This board is both frame and wiring of a two-wheeled classroom robot car. Datum: midway between the wheels, x sideways, y to the rear, mm.

- Tyres 43 × 19, middles at x ±44.4; axle 5 above the board. Hubs are hollow to radius 10.8 from x ±37.1 outward.
- Gearmotors lie on the board to x ±39. Brackets: M2 screws (±25.3, ±9.5), 1.5 pegs (±25.3, ±12.2).
- Nose support: 2.2 screws (±7.5, −59.4).
- Cell tray: 2.2 screws (±20.5, −29.4), (−8, 12.6); 1.5 pegs (±18.2, 0); plug 11.9 × 4.5 passes at (−6, 6.2).
- Spigots 4.1: (±25.8, −57.8), (±27.3, −28.7), (±31, 36).
- Pins: line sensors (±11.8, −65.1); motor sockets (±6.6, 0); cell socket (−20.7, 40.6); switch (1.2, 43.2).
- Turning circle 160; hand load 50 N; 5,000 a year.

The board has to reach round two wheels and into their hubs, and still turn in 160 mm. It is 1.6 mm FR4, routed, so a complex outline needs no tool.

Bays start at x = 33.3, 1.6 mm from the tyres, and are 51.4 mm long. From each bay a tongue 14 mm wide runs to x = 41.2 under the gearbox. Its lower corner lies 9.6 mm from the axle, which leaves 1.2 mm inside the hub.

The nose is an arc of R50.5 that ends 72.4 mm ahead of the axle, so the board sweeps 145 mm; square corners would sweep 175 mm.

With 50 N in the middle, the strip between the bays alone, 45.9 mm without the lead window, sees 25 × 44.4 / 19.6 = 57 MPa, well within FR4.

Screws get 2.4 mm holes and pegs 1.6 mm, so where there are pegs, they locate and the screws only clamp. The window is 13 × 5.5 mm. Two groups of six small spare holes lie toward the nose.

CAD program (CadQuery, mm):

```python
"""Chassis board."""

import math

import cadquery as cq

PCB_T = 1.6
BOARD_W, BOARD_L, NOSE_Y, NOSE_R = 97.7, 120.9, -72.4, 50.5
NOSE_CENTRE, TAIL_Y = NOSE_Y + NOSE_R, NOSE_Y + BOARD_L
TAIL_R = 20  # rear corners
BAY_X, BAY_L, BAY_R = 33.3, 51.4, 2
TONGUE_X, TONGUE_W = 41.2, 14  # carries gearbox and speed sensor into the hub
WINDOW_AT, WINDOW = (-6, 6.2), (13, 5.5)  # passes the cell's plug
BOSS_AT = [(s * x, y) for x, y in ((25.8, -57.8), (27.3, -28.7), (31, 36)) for s in (1, -1)]
BOSS_HOLE = 4.2
PITCH = 2.54
SPARE_AT, SPARE_HOLE = [(s * (16.9 + i * PITCH), -48.9 + j * PITCH / 2) for s in (1, -1) for j in (1, -1) for i in (-1, 0, 1)], 0.7
LEAD_HOLE = 0.8
PEG_HOLE = 1.6
BRACKET_X = 25.3
SCREW_PITCH = 19
SCREW_HOLE = 2.4
PEG_PITCH = 24.4
SCREW_AT = [(s * BRACKET_X, t * SCREW_PITCH / 2) for s in (1, -1) for t in (-1, 1)]
BRACKET_PEG_AT = [(s * BRACKET_X, t * PEG_PITCH / 2) for s in (1, -1) for t in (-1, 1)]
CASTER_Y, CASTER_PITCH, CASTER_HOLE = -59.4, 15, 2.4
SWITCH_AT = (1.2, 43.2)
SWITCH_L = 13
SWITCH_SHEET = 0.4
SWITCH_PITCH = 4.7
SWITCH_PIN_Y = -6
SWITCH_HOLE = 1.4
LINE_AT = [(s * 11.8, -65.1) for s in (1, -1)]
LINE_LEADS = (2.4, PITCH)
MOTOR_PORT_X = 6.6
MOTOR_PORT_PITCH = 1.25
CELL_PORT_AT = (-20.7, 40.6)
CELL_PORT_PITCH = 2
CELL_LEADS = ("black", "black", "yellow", "red", "red")  # two contacts a pole, and the thermistor between them
CELL = (34, 43, 6)
CELL_PLAY = 0.4
TRAY_WALL = 1.6
TRAY_W = CELL[0] + 2 * CELL_PLAY
TRAY_SCREW_AT = [(20.5, -29.4), (-20.5, -29.4), (-8, 12.6)]
TRAY_PEG_AT = [(s * (TRAY_W + TRAY_WALL) / 2, 0) for s in (1, -1)]


def row(at, pitch, count):
    """Points along x, centred on a point."""
    return [(at[0] + (i - (count - 1) / 2) * pitch, at[1]) for i in range(count)]


def chassis_blank():
    side_y = NOSE_CENTRE - math.sqrt(NOSE_R**2 - (BOARD_W / 2) ** 2)
    bays = (
        cq.Workplane("XY")
        .pushPoints([(BAY_X + BOARD_W / 2, 0), (-BAY_X - BOARD_W / 2, 0)])
        .rect(BOARD_W, BAY_L)
        .extrude(PCB_T)
    )
    tongue = cq.Workplane("XY").rect(2 * TONGUE_X, TONGUE_W).extrude(PCB_T)
    window = (
        cq.Workplane("XY")
        .center(*WINDOW_AT)
        .rect(*WINDOW)
        .extrude(PCB_T)
        .edges("|Z")
        .fillet(1.5)
    )
    return (
        cq.Workplane("XY")
        .moveTo(-BOARD_W / 2, side_y)
        .threePointArc((0, NOSE_Y), (BOARD_W / 2, side_y))
        .lineTo(BOARD_W / 2, TAIL_Y)
        .lineTo(-BOARD_W / 2, TAIL_Y)
        .close()
        .extrude(PCB_T)
        .edges("|Z and >Y")
        .fillet(TAIL_R)
        .cut(bays)
        .union(tongue)
        .edges("|Z")
        .filter(lambda e: abs(abs(e.Center().y) - BAY_L / 2) < 0.01)
        .fillet(BAY_R)
        .edges("|Z")
        .filter(lambda e: abs(abs(e.Center().y) - TONGUE_W / 2) < 0.01)
        .fillet(1)
        .cut(window)
    )


board = (
    chassis_blank()
    .faces(">Z")
    .workplane(origin=(0, 0, 0))
    .pushPoints(BOSS_AT)
    .hole(BOSS_HOLE)
    .pushPoints(SCREW_AT + TRAY_SCREW_AT)
    .hole(SCREW_HOLE)
    .pushPoints(BRACKET_PEG_AT + TRAY_PEG_AT)
    .hole(PEG_HOLE)
    .pushPoints(row((0, CASTER_Y), CASTER_PITCH, 2))
    .hole(CASTER_HOLE)
    .pushPoints(SPARE_AT)
    .hole(SPARE_HOLE)
    .pushPoints([(x + s * LINE_LEADS[0] / 2, y + t * LINE_LEADS[1] / 2) for x, y in LINE_AT for s in (1, -1) for t in (1, -1)])
    .hole(LEAD_HOLE)
    .rarray(2 * MOTOR_PORT_X, MOTOR_PORT_PITCH, 2, 2)
    .hole(LEAD_HOLE - 0.2)
    .pushPoints(row(CELL_PORT_AT, CELL_PORT_PITCH, len(CELL_LEADS)))
    .hole(LEAD_HOLE)
    .pushPoints(row((SWITCH_AT[0], SWITCH_AT[1] + SWITCH_PIN_Y), SWITCH_PITCH, 3))
    .hole(SWITCH_HOLE)
    .pushPoints(row(SWITCH_AT, SWITCH_L - SWITCH_SHEET, 2))
    .hole(SWITCH_HOLE)
)

result = board
```
